Inside a prosthetic hand, one motor closes the fingers through a pinion and, by a link, the thumb. This part sits on the 8 mm knuckle shaft and must drive it. Angles are measured at the shaft, from the line to the pinion with the hand at rest.

- Pinion: 14 teeth, module 0.8, profile shift +0.3, 29.6 mm away.
- Swing: from −4.5° (shut) to +35° (open).
- Stop: a fixed 5 mm pin at a radius of 13, at +6°, ends the swing both ways.
- Thumb link: an M3 shoulder screw at a radius of 13, at +40°, which moves with the part.
- Room: 6.2 mm between a side plate and the link.
- Shaft: its 2.5 mm cross hole for a spring pin lies at −92°, 3.25 mm from that side plate.

When the grip is forced open, 15 N m acts at the shaft. The hand makes one a year and is greased under its glove.

A centre distance of 29.6 at module 0.8 gives 74 teeth in all, so this is part of a 60-tooth wheel. Its profile shift is −0.3, to match the pinion's.

Only about 40° of it ever meets the pinion. I keep a toothed fan from roughly −49° to +16° and cut the rest back to a hub of 15 mm and an arm for the link, which saves mass and room in the palm.

Forced open, the teeth carry 15 / 0.024 = 625 N, or about 625 / (5.5 × 0.8 × 0.40) = 355 MPa at 5.5 mm thickness. Quenched and tempered 42CrMo4, which yields at about 900 MPa, bears that. The same force presses the flanks together at about 1,670 MPa, and for this the teeth are induction-hardened. The plate is milled and reamed, then hobbed.

The stop pin runs in an arc slot, 5.3 wide, inside the fan, so travel ends in the part itself and not at the fingers. About 2.5 mm remains between slot and link thread. A 2.5 mm cross hole through the hub pins it to the shaft, with 1.5 mm of steel on either side.

The model, in CadQuery:

```python
"""Finger sector."""

import math
import cadquery as cq

GRIP_SHUT, GRIP_SWING = -4.5, 35  # pads pressed together, and 100 mm apart
BACKLASH = 0.12
SHORT_PIN = (5, 8)
HAND_SHAFT = 8
CROSS_PIN = 2.5
CROSS_PIN_AT = 50
GRIP_MODULE = 0.8
SECTOR_TEETH = 60
GRIP_SHIFT = 0.3
GRIP_MESH_AT = 222
SECTOR_CRANK = (13, 262)
GEAR_Y = (-19, -13.5)
SECTOR_PIN_AT = CROSS_PIN_AT + 80
GRIP_STOP = (13, 228)


def polar(r, angle, centre=(0, 0)):
    return centre[0] + r * math.cos(math.radians(angle)), centre[1] + r * math.sin(math.radians(angle))


def spaced(count, start=0):
    return [start + 360 * k / count for k in range(count)]


def belt(*circles):
    """An outline that runs anticlockwise round circles (x, y, radius) as a belt does."""
    normals = []
    for a, b in zip(circles, circles[1:] + circles[:1]):
        normals.append(math.degrees(math.atan2(b[1] - a[1], b[0] - a[0]) - math.acos((a[2] - b[2]) / math.dist(a[:2], b[:2]))))
    outline = cq.Workplane("XY")
    for k, (x, y, r) in enumerate(circles):
        sweep = (normals[k] - normals[k - 1]) % 360
        start, middle, end = [polar(r, normals[k - 1] + sweep * f, (x, y)) for f in (0, 0.5, 1)]
        outline = outline.lineTo(*start) if k else outline.moveTo(*start)
        outline = outline.threePointArc(middle, end)
    return outline.close()


def track(r, width, first, last):
    """An arc slot with round ends."""
    a, b, w = polar(r, first), polar(r, last), width / 2
    middle = (first + last) / 2
    return (
        cq.Workplane("XY")
        .moveTo(*polar(r + w, first))
        .threePointArc(polar(r + w, middle), polar(r + w, last))
        .threePointArc(polar(w, last + 90, b), polar(r - w, last))
        .threePointArc(polar(r - w, middle), polar(r - w, first))
        .threePointArc(polar(w, first + 270, a), polar(r + w, first))
        .close()
    )


def half_tooth(module, count, r, backlash=BACKLASH, shift=0):
    """Half the angle that a 20 degree involute tooth fills at a radius."""
    pitch, angle = module * count / 2, math.radians(20)
    roll = math.acos(min(pitch * math.cos(angle) / r, 1))
    return math.degrees((math.pi / 2 + 2 * shift * math.tan(angle) - backlash) / count + math.tan(angle) - angle - math.tan(roll) + roll)


def involute(module, count, shift=0):
    """The outline of a gear, with a tooth on +x."""
    pitch = module * count / 2
    root, tip = pitch + (shift - 1.25) * module, pitch + (shift + 1) * module
    outline = cq.Workplane("XY")
    for k, a in enumerate(spaced(count)):
        up, down = ([polar(r, a + way * half_tooth(module, count, r, shift=shift)) for r in (root, pitch, tip)] for way in (-1, 1))
        outline = outline.lineTo(*up[0]) if k else outline.moveTo(*up[0])
        outline = outline.threePointArc(up[1], up[2]).lineTo(*down[2]).threePointArc(down[1], down[0])
    return outline.close()


width, stop = GEAR_Y[1] - GEAR_Y[0], GRIP_STOP[1] - GRIP_MESH_AT
crank = polar(SECTOR_CRANK[0], SECTOR_CRANK[1] - GRIP_MESH_AT)
pin_angle = SECTOR_PIN_AT - GRIP_MESH_AT

blank = (
    belt((0, 0, 7.5), (*polar(27, -GRIP_SWING - 10), 1), (*polar(32, -18), 1), (*polar(27, 9), 1), (*crank, 4))
    .moveTo(0, 0)
    .circle(HAND_SHAFT / 2)
    .moveTo(*crank)
    .circle(3 / 2)  # M3
    .extrude(width)
)
stop_track = track(GRIP_STOP[0], SHORT_PIN[0] + 0.3, stop - GRIP_SWING, stop - GRIP_SHUT).extrude(width)
cross_hole = (
    cq.Workplane(cq.Plane(origin=(*polar(20, pin_angle), width / 2), xDir=(0, 0, 1), normal=(*polar(1, pin_angle), 0)))
    .circle(CROSS_PIN / 2)
    .extrude(-40)
)
gear = involute(GRIP_MODULE, SECTOR_TEETH, -GRIP_SHIFT).extrude(width)

result = blank.cut(stop_track).cut(cross_hole).intersect(gear)
```
